A tilting box needs its front closed and stiffened. Take the tilt axis as datum, with x to the rear, y across from the middle and z toward the table.

The box's side walls have their inner faces at y = -334 and +334. The top plate's underside is at z = 10, and it reaches forward to x = -270. A floor plate, 15 mm thick with its underside at z = -160, ends at x = -250, where it covers only y = -60 to 334. On the front, a 50 mm wide bracket for a welding cable attaches at y = 0, between z = -102 and -90.

The tilt gear acts on the far wall only. Its torque reaches this member as 7.7 kN, up or down, at mid-width. The box is painted. Yearly need: 120.

The 7.7 kN comes in at mid-width and has to reach the far wall, 334 mm away, so this is a short deep beam: 2.6 kN m. A plate standing upright does that best. Its height is what the box offers, 170 mm from the floor's underside to the top plate, and its width is the full 668 mm between the walls.

At 12 mm thick, the plate alone sees 2,570,000 / (12 x 170² / 6) = 44 MPa. The top and floor plates welded to it bring that down further. S355 leaves the plate itself a reserve of eight against yield. The welds see the load reverse, and a stronger steel doesn't help them in fatigue; the low stress does.

Its rear face is at x = -250, against the floor's edge. The top plate then overhangs the front by 8 mm, which gives a ledge for a fillet weld. A plain rectangle, laser cut, has no holes to weaken it.

The part in CadQuery (millimetres):

```python
"""Front web, drawn lying flat.

Here x is the box's y, y is the box's z, and z runs to the rear from the web's front face, at the box's x = -262.
"""

import cadquery as cq

BOX_Y = 350
BOX_T = 16
BOX_INNER = BOX_Y - BOX_T
TOP_Z = 10
WEB_T = 12
FLOOR_Z = -160

result = (
    cq.Workplane("XY")
    .center(0, (FLOOR_Z + TOP_Z) / 2)
    .rect(2 * BOX_INNER, TOP_Z - FLOOR_Z)
    .extrude(WEB_T)
)
```
